Please design the arm that carries the right drive wheel of an indoor robot and lets it follow the floor. Datum: the pivot axis, at the outer end face of the pivot pin (15.92 mm diameter, M8 thread in its end).

- Hub motor: axle 105 mm behind and 27.5 mm above the pivot; four M6 on a 36 mm circle; its lead leaves through the centre. The 165 mm tyre's middle must lie 38 to 42 mm outboard of the datum, and the motor's face is 35 mm inboard of that middle.
- Spring, 22 mm outside: axis upright, 155 mm behind the pivot and 22 mm inboard; its lower end sits 8 mm above the pivot.
- A 10 mm post runs up inside the spring. Its 18 mm shoulder, 15.7 mm below the pivot, and a 15 mm cap, 29.5 mm above, must stop the arm at 6.5° down and 7.5° up.

Worst load at the tyre's contact: 220 N up with 100 N sideways. We need 150 a year.

The wheel, pivot and spring all lie near one upright plane, except that the spring stands 22 mm inboard. One laser-cut plate with a tab bent over under the spring does the whole job, with no weld to distort the wheel's alignment. I use 5 mm S235, painted.

Bending and twist together govern at the pivot hole. The sideways load gives 100 × 105 = 10,500 N mm on (36 − 8.2) × 5² / 6 = 116 mm³, or 91 MPa in bending. The twist is larger. About the middle of the plate, the wheel's offset gives 220 × 37.5, the sideways load at the floor 100 × 55, and the spring or its stop, which holds the arm down with 220 × 105 / 155 = 149 N, 149 × 24.5: 17,400 N mm in all. On the two strips beside the hole, 2 × 0.26 × 13.9 × 5² = 181 mm³, that is 96 MPa in shear. Combined, √(91² + 3 × 96²) = 190 MPa against a yield of 235 MPa: the arm holds, with a margin of 1.2.

The plate is 36 mm wide round the pivot and 60 mm round the motor. The pivot hole is 8.2 mm, close on its M8 screw, so the arm can shift by only 0.1 mm. The motor's lead passes a 12 mm hole.

The tab is 34 mm wide under the 22 mm spring, and its two faces meet the stops. Its slot for the post is 14.5 × 11 mm and sits 1 mm towards the tail, because the tab draws towards the pivot as it swings up.

The part in CadQuery (millimetres):

```python
"""Right swing arm. The origin lies on the floor, midway between the drive wheels; x points to the robot's rear, y to its right and z up. The brief's datum is at (-105, 160, 55)."""

import math
import cadquery as cq

CLEAR = {3: 3.4, 4: 4.5, 5: 5.5, 6: 6.6, 8: 9, 10: 11}  # clearance holes


def circle_of(r, count, start=0):
    return [(r * math.cos(math.radians(start + k * 360 / count)), r * math.sin(math.radians(start + k * 360 / count))) for k in range(count)]


WHEEL_D = 165
HUB_FACE_Y = 165
HUB_SCREWS = circle_of(18, 4, 45)  # the hub motor's four M6 on 36
PIVOT_X = -105
PIVOT_Z = 55
ARM_T, ARM_NOSE_R, ARM_HUB_R, ARM_TAIL_R, ARM_LEAD_D, ARM_PIVOT_D = 5, 18, 30, 10, 12, 8.2
SPRING_X, SPRING_Y, PERCH_Z, PERCH_W, PERCH_SLOT = 50, 138, 58, 34, (14.5, 11)  # the perch is the arm's tab under the spring


def web_round(a, b):
    """The web inside a line that runs round two circles (x, z, r)."""
    (ax, az, ar), (bx, bz, br) = a, b
    way = math.atan2(bz - az, bx - ax)
    lean = math.acos((ar - br) / math.hypot(bx - ax, bz - az))

    def on(circle, angle):
        x, z, r = circle
        return (x + r * math.cos(angle), z + r * math.sin(angle))

    return (
        cq.Workplane("XZ", origin=(0, HUB_FACE_Y, 0))
        .moveTo(*on(a, way + lean))
        .threePointArc(on(a, way + math.pi), on(a, way - lean))
        .lineTo(*on(b, way - lean))
        .threePointArc(on(b, way), on(b, way + lean))
        .close()
        .extrude(ARM_T)
    )


def make_right_arm():
    """The hub motor bolts to its web; the perch is bent inward from its tail."""
    t, axle = ARM_T, WHEEL_D / 2
    rear, bend = SPRING_X + PERCH_W / 2, PERCH_Z + 2 * t
    inner_y, tip_y = HUB_FACE_Y - t, SPRING_Y - PERCH_W / 2
    hub = (0, axle, ARM_HUB_R)

    tail = web_round(hub, (rear - ARM_TAIL_R, bend + ARM_TAIL_R, ARM_TAIL_R)).cut(
        cq.Workplane(origin=(0, HUB_FACE_Y, bend - ARM_HUB_R)).box(2 * rear, 4 * t, 2 * ARM_HUB_R)
    )
    nose = web_round((PIVOT_X, PIVOT_Z, ARM_NOSE_R), hub)
    perch = (
        cq.Workplane("YZ", origin=(SPRING_X, 0, 0))
        .moveTo(HUB_FACE_Y, bend + ARM_TAIL_R)
        .lineTo(HUB_FACE_Y, bend)
        .tangentArcPoint((HUB_FACE_Y - 2 * t, PERCH_Z), relative=False)
        .lineTo(tip_y, PERCH_Z)
        .lineTo(tip_y, PERCH_Z + t)
        .lineTo(inner_y - t, PERCH_Z + t)
        .tangentArcPoint((inner_y, bend), relative=False)
        .lineTo(inner_y, bend + ARM_TAIL_R)
        .close()
        .extrude(PERCH_W / 2, both=True)
    )
    slot = cq.Workplane(origin=(SPRING_X + 1, SPRING_Y, PERCH_Z)).slot2D(*PERCH_SLOT).extrude(t)

    return (
        tail.union(nose)
        .union(perch)
        .cut(slot)
        .copyWorkplane(cq.Workplane("XZ", origin=(0, inner_y, axle)))
        .pushPoints(HUB_SCREWS)
        .hole(CLEAR[6], t)
        .pushPoints([(0, 0)])
        .hole(ARM_LEAD_D, t)
        .pushPoints([(PIVOT_X, PIVOT_Z - axle)])
        .hole(ARM_PIVOT_D, t)
    )


result = make_right_arm()
```
